This part holds a router's spindle and carries it up and down by 60 mm. Datum: the vertical lead screw's axis.

Two 12 mm rods stand at x ±26. On each runs one long ball bushing, 21 mm outside and 57 mm long. The stops leave 117 mm of height for the bushings and their travel. The screw's nut has a 16 mm body, 21 mm long, and a flange on top with four M3 screws on a 16.4 mm square. The spindle is a 52 mm cylinder, its axis 58 mm in front of the screw. It must come out upward with hand keys, and it gives off some 45 W at full load.

A fixed beam passes 14 mm behind the screw. At the ends of cross travel, the frame stands 39 mm to either side. The cutter takes 50 N any way, 83 mm below the part. Chips fly everywhere. We make 3,000 yearly.

Four bores must run parallel: spindle, two bushings and nut. They all point the same way, so one 6063 extrusion can carry them, sawn to 50 mm. They leave the die 2.5 mm under size and are then bored to fit.

The 57 mm bushings stand 7 mm proud on top and reach the upper stop themselves: 117 - 57 = 60 mm of travel. A slanting M4 set screw at each rear corner holds them. The cut makes 50 x 111 mm = 5.6 N m about the bushings' middle, which their length has to resist.

The spindle sits in a ring with a wall of 3.4 to 4 mm, slit 1.5 mm wide at one side. Two M5 screws, 30 mm apart in height, close it, and loosening them frees the spindle. Five 3 mm fins on the same section carry off heat.

The back ends 13 mm behind the screw, 1 mm short of the beam. A section 78 mm across would touch the frame at both ends of cross travel: 78 / 2 = 39 mm. So the whole section is 77 mm across, which gives 39 - 77 / 2 = 0.5 mm of air on each side and leaves 2 mm of wall beside the bushings. A slot between spindle and screw leaves out metal.

The part in CadQuery (millimetres):

```python
"""Z slide."""

import math
import cadquery as cq

SLIDE_W = 77  # 0.5 short of the frame on each side
Z_ROD_X = 26
SLIDE_H = 50
SLIDE_BACK = 13
SPINDLE_OUT = 58
CLAMP_R, CLAMP_FACETS, FIN_FRONT, FIN_PITCH, FIN_T = 30, 16, -12, 8, 3
SLIT_Y, SLIT_W, LUG_BACK, PINCH_X, PINCH_Z = -2.5, 1.5, 7, 33.5, (10, 40)
SPINDLE_D = 52
Z_BUSHING = (12, 21, 57)
NUT_D = 16
NUT_HOLES = 16.4
PITCH = {3: 0.5, 4: 0.7, 5: 0.8, 6: 1, 8: 1.25}
CLEAR = {3: 3.4, 4: 4.5, 5: 5.5, 6: 6.6, 8: 9}
LEAD_IN = 0.4
SIDES = (-1, 1)

edge, front = SLIDE_W / 2, FIN_FRONT - SPINDLE_OUT

half = [(CLAMP_R, front), (CLAMP_R, -35), (33, -35), (33, -9), (edge, -9), (edge, 9.5), (edge - 3.5, SLIDE_BACK)]
piece = (
    cq.Workplane("XY")
    .polyline(half + [(-x, y) for x, y in reversed(half)])
    .close()
    .extrude(SLIDE_H)
    .edges("|Z")
    .filter(lambda e: e.Center().y > -10)
    .fillet(1)
)

# faceted front of the clamp
angles = [2 * math.pi * k / CLAMP_FACETS for k in range(CLAMP_FACETS // 2 + 1, CLAMP_FACETS)]
piece = piece.union(
    cq.Workplane("XY")
    .polyline([(CLAMP_R * math.cos(a), CLAMP_R * math.sin(a) - SPINDLE_OUT) for a in angles])
    .close()
    .extrude(SLIDE_H)
)

# cooling fins
fin = cq.Workplane("XY").box(SLIDE_W, FIN_T, SLIDE_H, centered=(True, False, False)).edges("|Z").fillet(0.8)
for k in range(5):
    piece = piece.union(fin.translate((0, front + k * FIN_PITCH, 0)))

# clamp lug
lug = cq.Workplane("XY").box(edge, LUG_BACK - FIN_FRONT, SLIDE_H, centered=False).edges("|Z").fillet(0.8)
piece = piece.union(lug.translate((0, front, 0)))

piece = piece.cut(
    cq.Workplane("XY").pushPoints([(s * PINCH_X, front) for s in SIDES]).circle(0.45).extrude(SLIDE_H)
)
piece = piece.cut(cq.Workplane("XY", origin=(0, -21, 0)).slot2D(54, 12).extrude(SLIDE_H))

# spindle, bushing and nut seats
piece = piece.cut(cq.Workplane("XY", origin=(0, -SPINDLE_OUT, 0)).circle(SPINDLE_D / 2).extrude(SLIDE_H))
piece = piece.cut(
    cq.Workplane("XY").pushPoints([(s * Z_ROD_X, 0) for s in SIDES]).circle(Z_BUSHING[1] / 2).extrude(SLIDE_H)
)
piece = piece.cut(cq.Workplane("XY").circle(NUT_D / 2).extrude(SLIDE_H))
piece = piece.edges("%CIRCLE").filter(lambda e: e.radius() > NUT_D / 2 - 0.1).chamfer(LEAD_IN)

# nut screws: thread, then the tap drill below it
for d, depth in ((3, 8), (3 - PITCH[3], 8 + 3 * PITCH[3])):
    piece = piece.cut(
        cq.Workplane("XY", origin=(0, 0, SLIDE_H))
        .rect(NUT_HOLES, NUT_HOLES, forConstruction=True)
        .vertices()
        .circle(d / 2)
        .extrude(-depth)
    )

# pinch screws
pinch_spots = [(PINCH_X, z) for z in PINCH_Z]
piece = piece.cut(
    cq.Workplane("XZ", origin=(0, front, 0))
    .pushPoints(pinch_spots)
    .circle(CLEAR[5] / 2)
    .extrude(-(SLIT_Y - FIN_FRONT))
)

# pinch threads
piece = piece.cut(
    cq.Workplane("XZ", origin=(0, SLIT_Y + SLIT_W - SPINDLE_OUT, 0))
    .pushPoints(pinch_spots)
    .circle(5 / 2)
    .extrude(-(LUG_BACK - SLIT_Y - SLIT_W))
)

# set screws
for s in SIDES:
    spot = cq.Plane(origin=(s * (edge - 1.5), SLIDE_BACK - 2, SLIDE_H / 2), xDir=(0, 0, 1), normal=(-s, -1, 0))
    piece = piece.cut(cq.Workplane(spot).circle(4 / 2).extrude(5.5))

# clamp slit
piece = piece.cut(
    cq.Workplane("XY", origin=(0, SLIT_Y - SPINDLE_OUT, 0)).box(SLIDE_W, SLIT_W, SLIDE_H, centered=False)
)

result = piece
```
